A crop-spraying drone needs a tank for 16 litres of pesticide or liquid fertiliser, 200 a year. The battery rides on it.

Positions are from the floor under the drone's centre, x to the side, y aft, z up.

- It hangs from four metal feet, 12 mm wide, whose undersides are at z 170. Each takes an M5 screw from below at x ±163, y -76 and 57. Each foot comes in from a bar along the side, whose inner face is at x ±182.
- The landing legs, straight 16 mm tubes, slope up close past its four corners. Their axes pass x ±190, y ±200 at z 182 and x ±144, y ±163 at z 276.
- The load is 58 N a foot in hover, 156 N at full thrust.
- The battery, 220 x 160 x 100 mm and 6 kg, lies on top under the body, whose underside is at z 365. Two eyes hold its strap.
- A separate filler neck needs a 60 mm hole and a 70 mm flat seat, reachable from above in front of the body, which ends at y -176.
- The outlet takes a cap with a 30 x 3 mm thread, must empty the tank, and stays 50 mm off the floor.
- A rubber vent valve, which lets air in as the liquid leaves, snaps into a 4 mm hole in the top.
- Pump and accessories need M4 threads.

The shape is hollow, large and needed only 200 times a year. Rotational moulding in a cast shell makes it in one piece, with 3 mm HDPE walls that resist the chemicals. Most walls of its pockets have 2.5° of draft.

The hull is 356 mm wide and 364 mm long without its spout. A well, 224 x 261 mm and 41 mm deep, takes the battery, and a notch in its rear rim lets water run out. Four side grooves admit the feet. Each ends on a 15 mm thick lug with an 11 mm through hole, so a screw with a spacer and a 20 mm washer can carry the load. At full thrust the direct pull puts about 0.7 MPa on the plastic under the washer.

A spout carries the filler seat forward to y -272, tilted 19°. The floor falls to a cone with the outlet's neck and thread moulded on. Sixteen blind pockets, with plastic all round them, take M4 inserts without piercing the tank.

The model, in build123d:

```python
"""Tank."""

import functools
import math
from build123d import *

LEAD_IN = 0.5
TANK_TOP, TANK_WALL, TANK_EDGE_R, TANK_DRAFT = 276, 3, 6, 2.5
TANK_SECTION = [(44, 66), (178, 152), (178, 180), (145, TANK_TOP)]  # x, z
TANK_SIDE = [(-184, 286), (-195, 190), (-195, 131), (-142, 86), (-12, 76), (130, 84), (169, 116), (169, 286)]  # y, z
TANK_PLAN = [(110, -205), (138, -154), (188, -111), (188, 92), (120, 179)]  # x, y
WELL_X, WELL_FRONT, WELL_BACK, WELL_Z, WELL_CORNER, RIM_Z, RIM_NOTCH_W = 112, -143, 118, 235, 20, 252, 50
GROOVE_Y, GROOVE_W, LEDGE_Z, GROOVE_FOOT_X, GROOVE_TOP_X = (-76, 57), 39, 170, 149, 128
STEP_W, STEP_Y, STEP_Z, STEP_CORNER = 134, -155, 126, 18
FILLER_AT, FILLER_TILT = (0, -272, 271), 19
SPOUT_W, SPOUT_TOP, SPOUT_BACK, SPOUT_EDGE_R, SPOUT_BLEND = 90, 285, -162, 5, 3
SPOUT_CHIN = [(-325, 252), (-206, 161, 20), (SPOUT_BACK, 161)]  # y, z, radius
OUTLET_AT, SUMP_R, SUMP_H = (0, -12, 71.5), (22, 46), 14
VENT_AT, VENT_D = (28, -218, SPOUT_TOP), 4
TANK_SCREW_X = 163
LUG_T = 15
LUG_HOLE_D = 11
LUG_RECESS_X = 146
SIDE_INSERT_Y, SIDE_INSERT_Z = -110, 193
BATTERY_INSERTS, RADAR_INSERTS, PUMP_INSERTS = [(35, 15), (35, -60)], [(45, -172)], [(30, 50), (30, 95)]  # x, y
EYE_AT = (96, -12)
EYE_PITCH = 70
FILLER = dict(cap_d=77, cap_h=24, edge=2.5, thread=64, pitch=3, bore=52, seal=63, hole=60, flange=70, flange_t=2.5, relief=5, neck_h=19)
OUTLET = dict(cap_d=38, cap_h=19.5, edge=2, thread=30, pitch=3, bore=20, seal=29, flange=30, flange_t=1, relief=4.5, neck_h=11)
OUTLET_ROOT_D, OUTLET_TURNS, OUTLET_THREAD_TIP = 27, 2, 0.6  # the outlet's moulded thread
FILLER_PLANE = Plane(Location(FILLER_AT, (FILLER_TILT, 0, 0)))
OUTLET_PLANE = Plane(Location(OUTLET_AT, (180, 0, 0)))


def both_sides(half):
    """A list of (x, ...) and its mirror image, in one run."""
    return [*half, *[(-x, *rest) for x, *rest in reversed(half) if x]]


def outline(corners):
    """The face through corners (x, y), or (x, y, radius) where they are rounded."""
    with BuildSketch(mode=Mode.PRIVATE) as sketch:
        Polygon(*[c[:2] for c in corners], align=None)
        for x, y, *radius in corners:
            if radius:
                fillet(sketch.vertices().sort_by_distance((x, y, 0))[0], radius[0])
    face = sketch.sketch.face()
    return face if face.normal_at().Z > 0 else -face


def prism(plane, corners, reach=400):
    """An outline drawn out to both sides of its plane."""
    with BuildPart(mode=Mode.PRIVATE) as part:
        extrude(plane * outline(corners), amount=reach, both=True)
    return part.part


def turned(profile, axis=Axis.Z):
    """A profile of (radius, place along the axis) revolved about Z or X."""
    with BuildPart(mode=Mode.PRIVATE) as part:
        revolve(Plane.XZ * outline(profile) if axis == Axis.Z else Plane.XZ * outline([(x, r, *f) for r, x, *f in profile]), axis)
    return part.part


def bored(d, start, way, depth):
    """A flat-ended hole, as a solid to take away."""
    return Solid.make_cylinder(d / 2, depth, Plane(start, z_dir=way))


def creases(part):
    """The edges at which two faces meet at an angle."""
    beside = {}
    for face in part.faces():
        for edge in face.edges():
            beside.setdefault(edge, []).append(face)
    return [e for e, f in beside.items() if len(f) == 2 and f[0].normal_at(e @ 0.5).get_angle(f[1].normal_at(e @ 0.5)) > 2]


def floor_z(y):
    """The underside of the tank behind its outlet."""
    (y0, z0), (y1, z1) = TANK_SIDE[4:6]
    return z0 + (z1 - z0) * (y - y0) / (y1 - y0)


TANK_LUGS = [(side * TANK_SCREW_X, y, LEDGE_Z - LUG_T) for side in (1, -1) for y in GROOVE_Y]  # the middle of each one's underside
EYE_SCREWS = [(x, y + side * EYE_PITCH / 2) for x, y in both_sides([EYE_AT]) for side in (1, -1)]
FLANK = Vector(TANK_SECTION[3][0] - TANK_SECTION[2][0], 0, TANK_SECTION[3][1] - TANK_SECTION[2][1])
SIDE_INSERT_X = TANK_SECTION[2][0] + (SIDE_INSERT_Z - TANK_SECTION[2][1]) * FLANK.X / FLANK.Z
INSERT_D, INSERT_L = 4, 6
INSERT_PLACES = [*[Pos(*at, WELL_Z) for at in EYE_SCREWS + both_sides(BATTERY_INSERTS)],
                 *[Pos(*at, STEP_Z) * Rot(180, 0, 0) for at in both_sides(RADAR_INSERTS)],
                 *[Pos(x, y, floor_z(y) + 0.2) * Rot(180, 0, 0) for x, y in both_sides(PUMP_INSERTS)],
                 *[Location(Plane((side * SIDE_INSERT_X, SIDE_INSERT_Y, SIDE_INSERT_Z), z_dir=(side * FLANK.Z, 0, -FLANK.X))) for side in (1, -1)]]


def pocket(corners, floor, depth):
    """What a core of the mould takes away: an outline at the height floor, widening upward by the draft, or downward if depth is negative."""
    with BuildPart(mode=Mode.PRIVATE) as part:
        extrude(Plane.XY.offset(floor) * outline(corners), amount=depth)
        draft(part.faces().sort_by(Axis.Z)[1:-1], Plane((0, 0, floor), z_dir=(0, 0, -depth)), TANK_DRAFT)
    return part.part


def flanks(x0, x1, y):
    """The plan of a groove or a recess."""
    return [(x, y + side * GROOVE_W / 2) for x, side in ((x0, -1), (x1, -1), (x1, 1), (x0, 1))]


def tank_hull():
    """Before its edges are rounded: a faceted hull with a battery well, four grooves and a step."""
    over, slope = TANK_TOP + 20, math.tan(math.radians(TANK_DRAFT))
    lean, taper = (GROOVE_TOP_X - GROOVE_FOOT_X) / (TANK_TOP - LEDGE_Z), (TANK_TOP - WELL_Z) * slope
    with BuildPart(mode=Mode.PRIVATE) as well:
        add(pocket(both_sides([(WELL_X - taper, WELL_FRONT + taper, WELL_CORNER - taper), (WELL_X - taper, 200)]), WELL_Z, over - WELL_Z))
        add(prism(Plane.YZ, [(-200, WELL_Z), (WELL_BACK - (RIM_Z - WELL_Z) * slope, WELL_Z), (WELL_BACK, RIM_Z), (220, RIM_Z), (220, over), (-200, over)]), mode=Mode.INTERSECT)
        add(pocket(both_sides([(RIM_NOTCH_W / 2, 100), (RIM_NOTCH_W / 2, 200)]), WELL_Z, over - WELL_Z))
    with BuildPart(mode=Mode.PRIVATE) as hull:
        add(prism(Plane.XZ, both_sides(TANK_SECTION)))
        add(prism(Plane.YZ, TANK_SIDE), mode=Mode.INTERSECT)
        add(prism(Plane.XY, both_sides(TANK_PLAN)), mode=Mode.INTERSECT)
        add(well.part, mode=Mode.SUBTRACT)
        groove = [(GROOVE_FOOT_X, LEDGE_Z), (200, LEDGE_Z), (200, over), (GROOVE_FOOT_X + lean * (over - LEDGE_Z), over)]
        for side in (1, -1):
            for y in GROOVE_Y:
                add(pocket(flanks(side * 100, side * 200, y), LEDGE_Z, over - LEDGE_Z) & prism(Plane.XZ, [(side * x, z) for x, z in groove]), mode=Mode.SUBTRACT)
        add(pocket(both_sides([(STEP_W / 2, -250), (STEP_W / 2, STEP_Y, STEP_CORNER)]), STEP_Z, -80), mode=Mode.SUBTRACT)
    return hull.part


def lug_recess(side, y):
    """Under a groove's ledge, which it turns into a lug."""
    with BuildPart(mode=Mode.PRIVATE) as recess:
        add(pocket(flanks(side * LUG_RECESS_X, side * 200, y), LEDGE_Z - LUG_T, -50))
        fillet(recess.edges(), TANK_EDGE_R)
    return recess.part


def tank_spout():
    slope = math.tan(math.radians(FILLER_TILT))
    with BuildPart(mode=Mode.PRIVATE) as spout:
        with BuildSketch(FILLER_PLANE):
            Circle(SPOUT_W / 2)
            Rectangle(SPOUT_W, 150, align=(Align.CENTER, Align.MIN))
        extrude(amount=200, both=True)
        brow, lip = FILLER_AT[1] + (SPOUT_TOP - FILLER_AT[2]) / slope, SPOUT_CHIN[0][0]
        add(prism(Plane.YZ, [(SPOUT_BACK, SPOUT_TOP), (brow, SPOUT_TOP, 30), (lip, FILLER_AT[2] + (lip - FILLER_AT[1]) * slope), *SPOUT_CHIN]), mode=Mode.INTERSECT)
        fillet(creases(spout.part), SPOUT_EDGE_R)
    return spout.part


@functools.cache
def tank_skin():
    """The tank as a solid: the hull, rounded, with the spout on its front."""
    hull, spout = tank_hull(), tank_spout()
    with BuildPart(mode=Mode.PRIVATE) as skin:
        add(hull)
        fillet(creases(skin.part), TANK_EDGE_R)
        add([lug_recess(side, y) for side in (1, -1) for y in GROOVE_Y], mode=Mode.SUBTRACT)
        fillet(creases(skin.part), TANK_EDGE_R)
        add(spout)
        fillet(creases(skin.part), SPOUT_BLEND)
    return skin.part


def outlet_helix(root_d, tip_d, start, turns):
    """Whole turns of the outlet's thread from that height on: right-handed, with 60 degree flanks."""
    pitch, tip = OUTLET["pitch"], OUTLET_THREAD_TIP / 2
    foot = tip + (tip_d - root_d) / 2 * math.tan(math.radians(30))
    with BuildPart(mode=Mode.PRIVATE) as turn:
        with BuildLine() as path:
            Helix(pitch, pitch, root_d / 2)
        sweep(Plane.XZ * outline([(root_d / 2, -foot), (tip_d / 2, -tip), (tip_d / 2, tip), (root_d / 2, foot)]), path.line, is_frenet=True)
    return [Pos(0, 0, start + k * pitch) * Rot(0, 0, 360 * start / pitch) * turn.part for k in range(turns)]


def sump(inset=0):
    """The cone at the tank's lowest point, with the outlet's neck."""
    shift = inset * (math.hypot(SUMP_R[1] - SUMP_R[0], SUMP_H) - SUMP_R[1] + SUMP_R[0]) / SUMP_H
    r, end = OUTLET_ROOT_D / 2 - inset, inset - OUTLET["neck_h"]
    neck = [(r, end), (r, inset, inset)] if inset else [(r - LEAD_IN, end), (r, end + LEAD_IN), (r, 0)]
    return Pos(OUTLET_AT) * turned([(0, end), *neck, (SUMP_R[0] - shift, inset, 10 - inset), (SUMP_R[1] - shift, SUMP_H + inset), (0, SUMP_H + inset)])


def mould_pins(wall=0):
    """The pockets of the inserts and the holes through the lugs; with a wall, the plastic that forms round them."""
    r, deep = (INSERT_D + 1) / 2 + wall, INSERT_L + 1.5 + wall
    pin = turned([(0, 1), (r, 1), (r, -deep, wall) if wall else (r, -deep), (0, -deep)])
    return [*[place * pin for place in INSERT_PLACES], *[bored(LUG_HOLE_D + 2 * wall, (x, y, z - 1), (0, 0, 1), LUG_T + 2) for x, y, z in TANK_LUGS]]


@functools.cache
def tank_form():
    """What fills the mould."""
    with BuildPart(mode=Mode.PRIVATE) as form:
        add([tank_skin(), sump()])
        add([Location(OUTLET_PLANE) * turn for turn in outlet_helix(OUTLET_ROOT_D - 0.4, OUTLET["thread"], OUTLET["pitch"], OUTLET_TURNS)])
        add(mould_pins(), mode=Mode.SUBTRACT)
    return form.part


TANK_OPENINGS = [(FILLER_PLANE, FILLER["hole"]), (OUTLET_PLANE.offset(OUTLET["neck_h"]), OUTLET["bore"]), (Plane(VENT_AT), VENT_D)]

with BuildPart(mode=Mode.PRIVATE) as room:
    add(tank_skin())
    offset(amount=-TANK_WALL)
    add(sump(TANK_WALL))
    add(mould_pins(TANK_WALL), mode=Mode.SUBTRACT)
with BuildPart() as tank:
    add(tank_form())
    add(room.part, mode=Mode.SUBTRACT)
    add([bored(d, plane.offset(1).origin, -plane.z_dir, TANK_WALL + 3) for plane, d in TANK_OPENINGS], mode=Mode.SUBTRACT)

result = tank.part
```
